- This bracket hangs a round radar from a horizontal tube between the rear legs of a spraying drone.
- Tube: 18 mm outside diameter, 1.5 mm wall. Its axis is the datum. A 4.2 mm hole runs right through it, square to the line to the radar and 12 mm from the plane of the radar's base, on the side away from the radar.
- Radar: axis parallel to the tube and 54 mm from it, down a line that leans 25° from the vertical. The flat base is 77 mm across.
- Radar fixing: three M3 threads on a 29 mm radius, one of them on the line toward the tube. A cable leaves through an 18 mm hole in the middle of the base.
- Load: allow 0.45 kg for the radar, with its centre 70 mm out from its base. Take 10 g for hard landings.
- The radar must not turn about the tube.
- Environment: spray, fertiliser and mud.
- Needed: 20,000 a year.

A hard landing puts 0.45 × 9.81 × 10 = 44 N on the radar. At 70 mm from its base that bends the bracket with 3.1 N·m.

One die casting in A380 joins a hub to a flat plate. The plate is 3.5 mm thick and widens from 24 mm at the tube to 76 mm at the radar. Just under the hub it is about 38 mm wide, so the plate alone would see some 40 MPa. Two ribs, about 13 mm high at the hub and falling to 1 mm, stiffen it there. They splay by 17° each way and so pass beside the upper radar screw and the cable hole.

The hub is 18 mm long with an 18.1 mm bore, slightly tapered for the core. An M4 screw right through hub and tube stops both turning and sliding, but for some play. Alone, in its 4.2 mm holes, it would let the radar turn by about 1° each way, and the bore, which opens to 18.6 mm at the end away from the radar, would let it nod by as much. So the hub is bedded on the tube in a structural epoxy adhesive, which fills the gap of up to 0.3 mm all round. Both faces are abraded to bare metal and degreased first, and a jig holds the plate square to the tube until the epoxy has set. At worst the 44 N turns the hub with 44 × 54 mm = 2.4 N·m, which shears the 1,020 mm² of epoxy, at 9 mm radius, with 0.3 MPa. It nods the hub with 44 × 79 mm = 3.5 N·m, which presses on the ends of the epoxy with 6 × 3,500 / (18 × 18²) = 3.6 MPa. Such an epoxy bears 10 MPa and more. The bracket then stays on its tube for good, but the radar still comes off by its three screws. The radar's screw holes and the cable hole are cast with 2° of draft, so only the cross hole is drilled.

The model, in CadQuery:

```python
"""Radar hanger. z runs along the tube's axis, away from the radar, whose base lies on z = 0; -y leads from the tube to the radar."""

import math
import cadquery as cq

BOTH = (1, -1)
DRAFT = 1.5


def tan(degrees):
    return math.tan(math.radians(degrees))


def ring_of(radius, count, start=0):
    angles = [math.radians(start + 360 * k / count) for k in range(count)]
    return [(radius * math.cos(a), radius * math.sin(a)) for a in angles]


BAR_D = 18
RADAR_SCREWS = ring_of(29, 3, 90)


def peg(at, d, length, draft):
    """A round boss or hole that starts at d and narrows by the draft."""
    tip = d / 2 - length * tan(draft)
    return cq.Workplane(obj=cq.Solid.makeCone(d / 2, tip, length, cq.Vector(*at)))


def gusset(base, start, end, high, thick=3.4):
    """A drafted rib along x, which falls from high at its start to 1 mm at its end."""
    slope = high / (end - start)
    rib = (
        cq.Workplane("XY", origin=((start + end) / 2, 0, base - 1))
        .rect(end - start, thick)
        .extrude(high + 1, taper=DRAFT)
    )
    above = (
        cq.Workplane("XZ", origin=(0, 0, base))
        .moveTo(0, 1 + end * slope)
        .lineTo(end + 1 / slope, 0)
        .lineTo(end + 1 / slope, 1 + end * slope)
        .close()
        .extrude(thick, both=True)
    )
    return rib.cut(above)


HANGER_DROP = 54
HANGER_T = 3.5
HANGER_HUB = 18

plate = (
    cq.Sketch()
    .polygon([
        (-12, 0),
        (-38, -HANGER_DROP + 6),
        (-34, -HANGER_DROP - 24),
        (34, -HANGER_DROP - 24),
        (38, -HANGER_DROP + 6),
        (12, 0),
        (-12, 0),
    ])
    .vertices()
    .fillet(6)
)

piece = cq.Workplane("XY").placeSketch(plate).extrude(HANGER_T, taper=DRAFT)
piece = piece.union(peg((0, 0, 0), 25.3, HANGER_HUB, draft=1))
for s in BOTH:
    rib = gusset(HANGER_T, 10, 64, HANGER_HUB - HANGER_T - 1)
    piece = piece.union(rib.rotate((0, 0, 0), (0, 0, 1), s * 17 - 90))
piece = piece.cut(peg((0, 0, 0), BAR_D + 0.1, HANGER_HUB, draft=-0.8))  # bedded on the tube in epoxy, which takes up the play; no paint here
piece = piece.cut(peg((0, -HANGER_DROP, 0), 18, HANGER_T, draft=-2))
for x, y in RADAR_SCREWS:
    piece = piece.cut(peg((x, y - HANGER_DROP, 0), 3.4, HANGER_T, draft=-2))

# cross hole through both walls of the hub
cross_hole = cq.Workplane("YZ", origin=(0, 0, HANGER_HUB - 6)).circle(4.2 / 2).extrude(14, both=True)

result = piece.cut(cross_hole)
```
